Sixteen identical hinges join the folding links of each machine, which makes 480 of these a year.

In every hinge a clevis, 42 mm wide outside and with a 27.2 mm gap, holds a link with two dry polymer bushes. The clevis holes are reamed 8 H7. The bushes have 8 mm bores; the middle of each lies 9 mm from the centre of the hinge.

The worst load is 5.8 kN across the hinge. The motion is slow, through less than a right angle.

Resin, water and cleaning solvent reach the joint. A fitter must be able to take a link off on site without a press, and nothing may work its way out as the legs move.

Bending decides the material. Half the load, 2.9 kN, acts 8.3 mm inside the middle of each clevis arm; on a 7.96 mm shank that gives 2900 × 8.3 / 49.5 = about 490 MPa. Soft stainless would bend. Bar of 420 stainless bought quenched and tempered yields at 600 MPa and can still be turned, so no heat treatment follows and nothing warps.

The shank is 0.04 mm under size, so it slides into the reamed holes by hand. A 13 mm head, 4 mm thick, stops it on one side. On the other, a 6 mm groove starts 42.1 mm from the head, just outside the clevis, and takes a standard E-clip. The shank ends 2.15 mm past the groove, enough to back up the clip.

The end is chamfered 0.5 mm so that it enters the bushes without shaving them. Passivation finishes the pin.

The part in build123d (millimetres):

```python
"""Pivot pin."""

import math
from build123d import *

LEAD_IN = 0.5
SEAL_STEP = 0.6  # a bore is so much wider, a side, where an O-ring passes cross holes
PIN_D, PIN_HEAD, PIN_HEAD_T, PIN_L, PIN_GROOVE = 8, 13, 4, 45, 6
FORK_W = 42


def tan(angle):
    return math.tan(math.radians(angle))


def tap_drill(hole):
    return math.ceil(round(hole.d - hole.pitch, 2) * 10) / 10


def holes(bores):
    """Cuts the holes into the open part: threads at their major diameter, drilled blind ends with the drill's point, milled ones flat."""
    tools = []
    for h in bores:
        r = h.d / 2
        core = tap_drill(h) / 2 if h.thread and h.blind else r
        side = [(r + LEAD_IN, 0), (r, LEAD_IN)] if h.kind in ("ream", "bore") else [(r, 0)]
        if h.ramp:
            side = seal_ramp(r, 0, 1, h.ramp)
        if h.head:
            side = [(h.head[0] / 2, 0), (h.head[0] / 2, h.head[1]), (r, h.head[1])]
        if core < r:
            side += [(r, h.thread), (core, h.thread)]
        end = [(r, h.depth - LEAD_IN), (r + LEAD_IN, h.depth)] if h.both_ends else [(core, h.depth)]
        points = [(0, 0), *side, *end, (0, h.depth + 0.6 * core * (h.blind and h.kind not in ("bore", "recess") and h.d <= 24))]
        half = Face(Wire.make_polygon([(x, 0, z) for x, z in points]))
        tools.append(Solid.revolve(half, 360, Axis.Z).moved(Plane(h.at, z_dir=h.along).location))
    for tool in tools:
        add(tool, mode=Mode.SUBTRACT)


def outline(corners, mode=Mode.ADD):
    """A closed outline in the open sketch; a third number rounds that corner."""
    face = Face(Wire.make_polygon([c[:2] for c in corners]))
    for x, y, *radius in corners:
        if radius:
            face = face.fillet_2d(radius[0], [v for v in face.vertices() if math.dist((v.X, v.Y), (x, y)) < 1e-6])
    add(face, mode=mode)


def turned(profile, bores=()):
    """A piece turned about z from its (radius, z) corners, then drilled."""
    with BuildPart() as piece:
        with BuildSketch(Plane.XZ):
            outline(profile)
        revolve(axis=Axis.Z)
        holes(bores)
    return piece.part


def seal_ramp(r, z, inward, angle=20):
    """Corners of the ramp on which a bore closes to its sealing radius r; it begins at z, behind the cross holes."""
    return [(r + SEAL_STEP, z), (r, z + inward * SEAL_STEP / tan(angle))]


CLIP_AT = FORK_W + 0.1
d = PIN_D
head_d = PIN_HEAD
groove = PIN_GROOVE
width = 0.75

r, head = d / 2 - 0.02, head_d / 2

result = turned([(0, -PIN_HEAD_T), (head - 1, -PIN_HEAD_T), (head, 1 - PIN_HEAD_T), (head, 0), (r, 0), (r, CLIP_AT), (groove / 2, CLIP_AT),
               (groove / 2, CLIP_AT + width), (r, CLIP_AT + width), (r, PIN_L - LEAD_IN), (r - LEAD_IN, PIN_L), (0, PIN_L)])
```
